Under a furnace's welded frame, 2,130 × 1,000 mm with 50 mm rails round its edge, a floor must keep fingers out of the electrical space and let cooling air in. Taking the frame's centre as datum, foot bosses of 38 mm stand down from the rails 380 mm to each side, at 720 mm toward the front end and 1,040 mm toward the gas end. Four transformers stand in a row at 410 mm pitch, the row centred 160 mm toward the gas end, and their cooling air is to rise in the gap beside them, from 55 mm on one side of the centre line to 142 mm on the other, where the switchgear plate's lower edge is folded in 5 mm above the floor; nothing rests on the floor, openings must stop a 12 mm finger, and 20 are needed a year.

With no load to carry, this is a flat 1.2 mm DC01 sheet, laser cut, welded under the rails and powder coated with the frame. It measures 2,080 × 950 mm and so ends at the middle of the outer rails, which gives 25 mm of lap for welding.

Clearances of 50 mm leave 6 mm round each foot boss and its weld. The two at the gas end fall on the sheet's edge and become half-round notches.

Air comes in through 28 slots of 8 × 300 mm, about 0.067 m² in all. They stand in four groups of seven at 410 mm pitch, so each transformer has its own inlet beside it. At 20 mm pitch a group spans 128 mm and fits the 197 mm gap. A slot 8 mm wide stops a finger, and long slots give more area than round holes of the same safe width.

The part in CadQuery (millimetres):

```python
"""Furnace floor."""

import cadquery as cq

BAR = 50
HALF = BAR / 2
THIN = 1.2
SKIN = 1.5
WIDTH = 1000
STATION_L = 2400
FURNACE_L = 2130
FURNACE_Y = STATION_L + SKIN
FURNACE_END = FURNACE_Y + FURNACE_L
BOSS_D = 38
FOOT_XS = (120, WIDTH - 120)
VENT_W = 8
FURNACE_YS = (FURNACE_Y + HALF, FURNACE_Y + 345, FURNACE_END - HALF)
HEATER_MID = (FURNACE_YS[1] + FURNACE_YS[2]) / 2
BEARER_XS = (200, 420)
GEAR_X = 680
FURNACE_MID = FURNACE_Y + FURNACE_L / 2


def floor_sheet(length, xs, ys):
    """Lies under the rails, and shuts fingers out; it reaches to the middle of each, and is cut away round the feet."""
    return (
        cq.Workplane("XY")
        .rect(WIDTH - BAR, length - BAR)
        .extrude(-THIN)
        .pushPoints([(x - WIDTH / 2, y) for x in xs for y in ys])
        .circle((BOSS_D + 12) / 2)
        .cutBlind(-THIN)
    )


def make_furnace_floor():
    return (
        floor_sheet(FURNACE_L, FOOT_XS, [y - FURNACE_MID for y in FURNACE_YS[1:]])
        # air for the transformers
        .center((BEARER_XS[1] + GEAR_X - WIDTH) / 2, HEATER_MID - FURNACE_MID)
        .rarray(20, 410, 7, 4)
        .rect(VENT_W, 300)
        .cutBlind(-THIN)
    )


result = make_furnace_floor()
```
